Plain bearing for the outer end of a rotating brush on a pool robot. It is a wear part, so service staff must be able to change it. 40,000 a year.

Along the brush axis, from the robot's centre line:
- The journal, of glass-filled nylon, is 22 mm in diameter at 147.5 mm and tapers to 21.8 at 138.5, where the brush core begins. A toothed wheel larger than the journal starts at 147.5 mm. Wheel and journal are one piece, which plugs into the brush core with a hexagon. The core, 26 mm in diameter, is larger than the journal too.
- The housing is a 27 mm seat, split at the axis: the chassis above, a screwed cap below. The chassis' outer wall face is at 146 mm. A shoulder in the cap, at 147.35 mm, stops the bearing outward.
- The upper half has a keyway 2.7 mm wide, reaching 15.5 mm from the axis.
- The bearing must neither turn nor creep inward.
- Load is 55 N in work and 220 N when the brush jams, at 106 rpm.
- It runs in pool water with fine sand, without grease.

The housing is split, but a split bearing would put its joints in the running surface. This is a whole ring, slipped over the journal before that is plugged into the brush core, and clamped between chassis and cap. To change it, the caps at both ends of the brush come off, the brush comes out and the journal is pulled from the core.

Acetal runs in water without grease. Once the ring has worn in, pressure is 55 / (22 x 8.5) = 0.3 MPa at 0.12 m/s, which is light. On a new ring it is higher at the toothed end, where the tapered journal bears first: the bore is straight, and must wear by 0.09 mm there before its whole length carries. Sand and the journal's glass fibres will still wear it, so it is the cheap part that gets changed.

The bore is 22.25 mm, so play is 0.25 mm at the toothed end and 0.43 mm at the other. The wall is 2.4 mm. The ring fills the length between core and toothed wheel, with 0.3 and 0.2 mm to spare, and a small chamfer leads the journal in.

A key 2.4 mm wide stops it turning. An ear, twice as wide, lies outside the chassis wall and stops it creeping inward. The mould parts at the outer end.

The part in CadQuery (millimetres):

```python
"""Brush bearing. A whole ring between chassis and cap, which is changed when it is worn. Its key stands in the chassis, with an ear outside the wall. Z runs along the brush axis from the robot's centre line, and +Y is up."""

import math
import cadquery as cq

DRAFT = 0.6  # degrees, on the ring's outside, key and ear; the bore is straight
TUB_X = 146
PINION_WEB = 147.5
BRUSH_X = (3, 138.5)
BRUSH_JOURNAL, BRUSH_SEAT, BRUSH_KEY = 22, 27, 2.4
LEAD = 0.4  # the lead-in chamfer of the bore

start, end = BRUSH_X[1] + 0.3, PINION_WEB - 0.2
bore_r = (BRUSH_JOURNAL + 0.25) / 2
seat_r = (BRUSH_SEAT + 0.04) / 2

ring = (
    cq.Workplane("XZ")
    .polyline([
        (bore_r, start),
        (seat_r - (end - start) * math.tan(math.radians(DRAFT)), start),
        (seat_r, end),
        (bore_r + LEAD, end),
        (bore_r, end - LEAD),
    ])
    .close()
    .revolve(360, (0, 0, 0), (0, 1, 0))
)

key = (
    cq.Workplane("XY", origin=(0, 0, end))
    .moveTo(0, BRUSH_SEAT / 2 + 0.4)
    .rect(BRUSH_KEY, 2.8)
    .extrude(start - end, taper=DRAFT)
)

ear = (
    cq.Workplane("XY", origin=(0, 0, end))
    .moveTo(0, BRUSH_SEAT / 2 + 1.5)
    .rect(2 * BRUSH_KEY, 5)
    .extrude(TUB_X + 0.05 - end, taper=DRAFT)
)

result = ring.union(key).union(ear)
```
